A robot's shoulder motor drives a gear whose cam has no bearing of its own. Motor and gear lie on opposite sides of a 10 mm housing wall and must share one axis; this part centres the gear.

Distances run from the motor's side of the wall:

- wall bore 80 H6, right through;
- the motor's pilot fills the first 2.5 mm of it;
- behind the wall, the gear has a recess of 80 H7, 4 mm deep;
- a 32 mm hub spins in the middle;
- the gear slides in sideways with 1.5 mm to spare, so nothing may stand out of the wall until it is in place;
- afterwards only the motor's side is open;
- screws carry the gear's torque.

Grease is present. Yearly need: 300.

A fixed spigot would block the gear on its way in, so the pilot is a loose ring. It is pushed through the wall's bore once the gear is there, and the motor then shuts it in. It needs no fastener.

From the motor's pilot to the bottom of the recess there are 10 + 4 - 2.5 = 11.5 mm. The ring is 11 mm long, so it has 0.25 mm of play at each end and is never clamped between motor and gear. It still reaches at least 3.5 mm into the recess.

Its outside is 80 h6, the closest fit that still slides in by hand. The bore of 70 mm leaves a 5 mm wall, stiff enough to stay round, and clears the hub widely.

It is turned from 6061-T6 tube, outside and bore in one chucking, then faced to length. All edges have 0.5 mm chamfers to find the two bores. It is anodised with the fit masked.

The model, in build123d:

```python
"""Pilot ring. z = 0 is its end toward the motor, 2.75 mm in from the motor's side of the wall with the play shared equally; +z points to the gear."""

import math
from collections import namedtuple
from build123d import *
from build123d.topology.shape_core import SkipClean

CENTRE = (0, 0)
LEAD_IN = 0.5
PITCH = {3: 0.5, 4: 0.7, 5: 0.8, 6: 1, 8: 1.25, 10: 1.5, 12: 1, 16: 2}
DRILL_POINT = 140
WAYS = {"+X": Vector(1, 0, 0), "-X": Vector(-1, 0, 0), "+Y": Vector(0, 1, 0), "-Y": Vector(0, -1, 0), "+Z": Vector(0, 0, 1), "-Z": Vector(0, 0, -1)}


def sign(side):
    return 1 if side[0] == "+" else -1


def spot(side, level, at):
    """The point at that level along the side's axis; at gives the other two coordinates in the order x, y, z."""
    u, v = at
    return Vector(*{"X": (level, u, v), "Y": (u, level, v), "Z": (u, v, level)}[side[1]])


def seat(side, level, at=CENTRE):
    """A plane there that looks toward the side."""
    return Plane(spot(side, level, at), x_dir=(0, 1, 0) if side[1] == "X" else (1, 0, 0), z_dir=WAYS[side])


def polar(radius, angle, about=CENTRE):
    return (about[0] + radius * math.cos(math.radians(angle)), about[1] + radius * math.sin(math.radians(angle)))


def rod(side, start, end, d, at=CENTRE, d_end=None):
    """A cylinder or cone along the side's axis, d across at start."""
    plane, length = seat(("+" if end > start else "-") + side[1], start, at), abs(end - start)
    return Solid.make_cylinder(d / 2, length, plane) if d_end in (None, d) else Solid.make_cone(d / 2, d_end / 2, length, plane)


def polygon(side, level, points, radius=0):
    wire = Wire.make_polygon([spot(side, level, p) for p in points])
    return Face(wire).fillet_2d(radius, wire.vertices()).outer_wire() if radius else wire


def frame(side, level, box, radius=0, grow=0):
    """The rounded rectangle u0, u1, v0, v1."""
    u0, u1, v0, v1 = box
    return polygon(side, level, [(u0 - grow, v0 - grow), (u1 + grow, v0 - grow), (u1 + grow, v1 + grow), (u0 - grow, v1 + grow)], radius and radius + grow)


def prism(wire, side, length):
    return Solid.extrude(Face(wire), WAYS["+" + side[1]] * length)


def slab(side, start, end, box, radius=0, taper=0):
    """A rounded block from start to end, smaller by taper a side at the end."""
    if taper and radius:
        return Solid.make_loft([frame(side, start, box, radius), frame(side, end, box, radius, -taper)], ruled=True)
    if taper:
        u0, u1, v0, v1 = box
        low, high = ([spot(side, level, p) for p in ((u0 + t, v0 + t), (u1 - t, v0 + t), (u1 - t, v1 - t), (u0 + t, v1 - t))] for level, t in ((start, 0), (end, taper)))
        return Solid(Shell([Face(Wire.make_polygon(points)) for points in (low, high, *((low[k - 1], low[k], high[k], high[k - 1]) for k in range(4)))]))
    return prism(frame(side, start, box, radius), side, end - start)


def spun(profile, side="+Z", at=CENTRE, radius=0):
    """The profile (radius, level) turned about the side's axis; radius rounds its corners."""
    wire = Wire.make_polygon([spot(side, level, (at[0] + r, at[1])) for r, level in profile])
    face = Face(wire)
    if radius:
        face = face.fillet_2d(radius, [v for v in face.vertices() if any(r > 0 and (Vector(v) - spot(side, level, (at[0] + r, at[1]))).length < 1e-6 for r, level in profile)])
    return Solid.revolve(face, 360, Axis(spot(side, 0, at), WAYS["+" + side[1]]))


def whole(shape):
    """The one solid that a boolean leaves, without its crumbs."""
    solids = [s for part in (shape if isinstance(shape, list) else [shape]) for s in part.solids()]
    return max(solids, key=lambda s: s.volume) if len(solids) > 1 else solids[0]


def joined(first, *others):
    with SkipClean():
        return whole(first.fuse(*others))


def groove_ends(cut):
    radius, start, end, about = cut.where
    return [polar(radius, angle, about) for angle in (start, end)]


def groove_outline(cut):
    (radius, start, end, about), half = cut.where, cut.size / 2
    wall = lambda r, a, b: [polar(r, angle, about) for angle in (a, (a + b) / 2, b)]
    tip = lambda a, turn: [polar(half, a + turn + k, polar(radius, a, about)) for k in (0, 90, 180)]
    return Wire([Edge.make_three_point_arc(*(spot(cut.side, cut.floor, p) for p in arc))
        for arc in (wall(radius + half, start, end), tip(end, 0), wall(radius - half, end, start), tip(start, 180))])


def drill_size(cut):
    """Diameter of the drill that opens a hole, and how far it goes past the hole's floor."""
    return {"tap": lambda: (cut.size - PITCH[cut.size], 2.5 * PITCH[cut.size]), "ream": lambda: (cut.size - 0.2, 1)}.get(cut.kind, lambda: (cut.size, 0))()


def drill_point(d):
    return d / 2 / math.tan(math.radians(DRILL_POINT / 2))


def removed(cut):
    """The solids that a cut takes away."""
    kind, side, top, floor, where, size, mouth = cut
    up = sign(side)
    if kind == "pocket":
        return [slab(side, top, floor, where, size)]
    if kind == "recess":
        return [Solid.extrude(where, WAYS["+" + side[1]] * (top - floor))]
    if kind == "groove":
        return [joined(prism(groove_outline(cut), side, top - floor), *(rod(side, top, floor, cut.note, p) for p in groove_ends(cut)))]
    if kind == "notch":
        a, b = (spot(side, floor, p) for p in where)
        along, across = (b - a).normalized() * size / 2, (b - a).normalized().cross(WAYS[side]) * size / 2
        ends = [Edge.make_three_point_arc(p + across, p + along * s, p - across) for p, s in ((a, -1), (b, 1))]
        return [prism(Wire([*ends, *(Edge.make_line(a + across * s, b + across * s) for s in (1, -1))]), side, top - floor)]
    if kind in ("bore", "back bore", "line bore", "lead-in"):
        r = size / 2
        wall = [(r, top)] if mouth is None else [(r, mouth - up * LEAD_IN), (r + LEAD_IN + 0.2, mouth + up * 0.2), (r + LEAD_IN + 0.2, top)]
        return [spun([(0, floor), (r, floor), *wall, (0, top)], side, where)]
    if kind in ("rim", "ring groove"):
        return [spun([(mouth / 2, floor), (size / 2, floor), (size / 2, top), (mouth / 2, top)], side, where)]
    if kind == "counterbore":
        return [rod(side, top, floor, size, p) for p in where]
    d, past = drill_size(cut)
    end = floor - up * past
    step = [(d / 2, floor), (size / 2, floor)] if past else []
    return [spun([(0, end - up * drill_point(d)), (d / 2, end), *step, (size / 2, top + up * 0.3), (0, top + up * 0.3)], side, p) for p in where]


def machine(cuts):
    """Takes the cuts off the part that is being built."""
    with SkipClean():
        for cut in cuts:
            add(removed(cut), mode=Mode.SUBTRACT, clean=False)


Motor = namedtuple("Motor", "watts torque frame length pilot circle screw shaft stub flange rotor plugs grams")
MOTOR_1000 = Motor(1000, 3.2, 90, 111, 80, 100, 6, 19, 35, 8, (52, 44), 91, 3500)  # the shoulder motor
CENTRING = 0.01  # comes off the ring's outside diameter: the middle of h6
PILOT_RING = (70, 11)


def pilot_ring_profile():
    a, b, length, c = PILOT_RING[0] / 2, (MOTOR_1000.pilot - CENTRING) / 2, PILOT_RING[1], LEAD_IN
    return [(a + c, 0), (b - c, 0), (b, c), (b, length - c), (b - c, length), (a + c, length), (a, length - c), (a, c)]


profile = pilot_ring_profile()
cuts = ()

with BuildPart() as part:
    with BuildSketch(Plane.XZ):
        Polygon(*profile, align=None)
    revolve(axis=Axis.Z)
    machine(cuts)

result = part.part
```
